At the end of a robot's vacuum tool a 32 mm hose with air and signal lines comes down in a loop and must be caught before it reaches a distributor box. In the plane of the tool's end face, with the flange's centre as datum and height counted up from the flange's face, M6 screws enter the tool at (±69, -48) and (±69, -78) mm, and the face ends at -36; the hose clamp's M6 screws belong at (-28, 130) and (24, 130), the box's at (-13, 26) and (37, 26). Six thin lines leave the box downward and have to cross the plane to the tool behind it, the hose pulls with up to 100 N in any direction, and a year's output is 400.

All the interfaces lie in one plane, so a flat plate does it: 6 mm S235, laser-cut, tapped in a jig and powder-coated. The sheet is thick enough to carry the M6 threads for clamp and box itself.

The plate is 164 mm wide at the four screws and tapers to 72 mm at the top, 182 mm above the flange's face, because the bending falls off toward the clamp. Large radii keep the hose and lines from catching.

The thin lines pass through a window of 96 by 24 mm, just above the tool's end face. That is the weakest section: about 60 mm of plate is left beside the window. A pull of 100 N square to the plate, 146 mm higher, makes 14.6 N m there, and 14,600 / 360 = 41 MPa. S235 takes that with a wide margin, even though the load alternates with every carton.

The model, in CadQuery:

```python
"""Hose bracket."""

import math
import cadquery as cq

CLEAR = {3: 3.4, 4: 4.5, 5: 5.5, 6: 6.6, 8: 9, 10: 11, 12: 13.5, 16: 17.5, 20: 22}


def outline(corners):
    """A closed wire through corners (u, v, radius)."""
    wire = cq.Workplane("XY")
    for k, c in enumerate(corners):
        a, p, b = (cq.Vector(*q[:2]) for q in (corners[k - 1], c, corners[(k + 1) % len(corners)]))
        back, ahead = (a - p).normalized(), (b - p).normalized()
        half = math.acos(back.dot(ahead)) / 2
        start = p + back * (c[2] / math.tan(half))
        middle = p + (back + ahead).normalized() * (c[2] / math.sin(half) - c[2])
        end = p + ahead * (c[2] / math.tan(half))
        wire = wire.lineTo(start.x, start.y) if k else wire.moveTo(start.x, start.y)
        wire = wire.threePointArc((middle.x, middle.y), (end.x, end.y))
    return wire.close()


BRACKET_SPAN = 50
HOSE_SPAN = 52
BODY_BOTTOM = -90
BODY_X = 82
END_SCREWS = tuple((x, z) for x in (69, -69) for z in (-48, -78))
BRACKET_T = 6
HOSE_CLAMP_AT, DISTRIBUTOR_AT = (-2, 130), (12, 26)

HOSE_BRACKET_HOLES = [(at[0] + s * span / 2, at[1]) for at, span in ((HOSE_CLAMP_AT, HOSE_SPAN), (DISTRIBUTOR_AT, BRACKET_SPAN)) for s in (1, -1)]


def hose_bracket_blank():
    shape = outline([(-BODY_X, BODY_BOTTOM, 4), (BODY_X, BODY_BOTTOM, 4), (BODY_X, -30, 20), (62, 20, 60), (56, 90, 80), (30, 182, 20), (-42, 182, 20), (-70, 40, 30), (-BODY_X, -30, 20)])
    window = cq.Workplane("XY").center(-4, -18).rect(96, 24).extrude(BRACKET_T).edges("|Z").fillet(10)
    return shape.extrude(BRACKET_T).cut(window)


result = (
    hose_bracket_blank()
    .faces(">Z")
    .workplane(origin=(0, 0, BRACKET_T))
    .pushPoints(END_SCREWS)
    .hole(CLEAR[6])
    .pushPoints(HOSE_BRACKET_HOLES)
    .hole(6)
)
```
